A drone lands on four pads, one under each motor: 4,000 a year. Design the pad.

Datum: motor axis, x outward along the arm, heights down from the arm's flat underside. The arm is 3 mm thick. Its tip has corners at (6.4, ±4), (10.6, ±3.9) and (15.6, 0), rounded by 1, 5 and 2.6 mm. An eye goes right through the tip, from x = 7.6 to 11.7 mm and 4.2 mm wide; the pad shouldn't cover it.

Four M2 cap screws come up through the pad on a 9 mm circle, at 45° to the arm, and hold the motor. Their heads are 3.8 mm across and 2 mm high. Each tightens on a steel bush, 3 mm across and 1 mm high, that stands on the arm; the pad must hold the bushes during assembly.

The craft's belly has screw heads 3.2 mm below the arm's underside, which should stay off flat ground. One pad may take 36 N in a hard landing. It should also protect the arm's tip in a knock. Outdoors, dry.

The belly's screw heads need more than 3.2 mm, so the pad is 3.5 mm thick. TPU cushions the landing, and 4,000 a year pay for a mould.

The motor joint mustn't rely on soft plastic. Each hole is 2.9 mm, so it grips the 3 mm bush, and each head sits in a recess 4.1 mm wide and 2.3 mm deep. That leaves 1.2 mm of TPU round a 1 mm bush: the head squeezes the pad by 0.2 mm and then stops on steel. The heads end 0.5 mm above the ground.

From 7.2 mm outboard of the motor axis, a rim stands 2.4 mm up round the arm's tip, with 0.1 mm of play. It is about 1.2 mm thick at the very end, where a knock lands first. The lower edge is chamfered by 0.8 mm.

A slot 4.9 mm long and 4 mm wide opens the pad under the arm's eye. The eye is 4.2 mm wide, so the pad still covers about 0.1 mm along each side. To clear it, the slot must grow by 0.3 mm both ways, to 5.2 by 4.3 mm, about the same centre.

The model, in CadQuery:

```python
"""Foot: the pad under a motor. The origin is on the motor axis at the ground, z up; the arm's underside is at z = 3.5."""

import math
import cadquery as cq

FOOT_T = 3.5
MOTOR_PCD = 9
EYE_AT, EYE_D = 9.7, 4
ARM_TIP = [(-8.4, 2.75, 3), (-4.2, 7.2, 2.6), (0, 5, 2), (4.2, 7, 2.2), (6.4, 4, 1), (10.6, 3.9, 5), (15.6, 0, 2.6)]
FOOT_EDGE = [(-9.3, 2.9, 1), (-4.3, 7.5, 3), (0, 5.2, 2), (4.2, 7.2, 2.4), (6.6, 5.3, 2), (11.2, 5.1, 6), (17.2, 0, 3.6)]
FOOT_RIM_FROM, FOOT_RIM_H, FOOT_CHAMFER, FOOT_PLAY = 7.2, 2.4, 1, 0.1
SQUEEZE = 0.2                               # by which the pad gives under the screw heads
HEAD_D = 3.8
BUSH_D, BUSH_H, BUSH_GRIP = 3, 1, 0.1       # steel bushes, on which the motor screws tighten; their holes are narrower by the grip


def outline(corners, z=0):
    """A closed wire at height z through corners (x, y, radius), each rounded by its radius."""
    turns = []
    for before, (x, y, r), after in zip(corners[-1:] + corners[:-1], corners, corners[1:] + corners[:1]):
        p = cq.Vector(x, y)
        a, b = (cq.Vector(*before[:2]) - p).normalized(), (cq.Vector(*after[:2]) - p).normalized()
        half = a.getAngle(b) / 2
        turns.append((p + a * (r / math.tan(half)), p + (a + b).normalized() * (r / math.sin(half) - r), p + b * (r / math.tan(half))))
    last = turns[-1][2]
    wire = cq.Workplane("XY", origin=(0, 0, z)).moveTo(last.x, last.y)
    for start, middle, end in turns:
        wire = wire.lineTo(start.x, start.y).threePointArc((middle.x, middle.y), (end.x, end.y))
    return wire.close()


def whole_across(half):
    """Both halves of an outline that is symmetric about y = 0."""
    return [(x, -y, r) for x, y, r in half] + [(x, y, r) for x, y, r in reversed(half) if y]


foot = (
    outline(whole_across(FOOT_EDGE))
    .extrude(FOOT_T + FOOT_RIM_H)
    .faces("<Z").edges().chamfer(FOOT_CHAMFER * 0.8)
)

# the rim that wraps the arm's tip
arm = outline(whole_across(ARM_TIP), FOOT_T).offset2D(FOOT_PLAY, "arc").extrude(FOOT_RIM_H)
behind_rim = (
    cq.Workplane("XY", origin=(0, 0, FOOT_T))
    .center(FOOT_RIM_FROM - 15, 0)
    .rect(30, 30)
    .extrude(FOOT_RIM_H)
)
foot = foot.cut(arm.union(behind_rim))

foot = (
    foot.faces("<Z").workplane(origin=(0, 0, 0))
    .polarArray(MOTOR_PCD / 2, 45, 360, 4)
    .cboreHole(BUSH_D - BUSH_GRIP, HEAD_D + 0.3, FOOT_T - BUSH_H - SQUEEZE)
)

eye = cq.Workplane("XY").center(EYE_AT - 0.3, 0).slot2D(EYE_D + 0.9, EYE_D).extrude(FOOT_T)

result = foot.cut(eye)
```
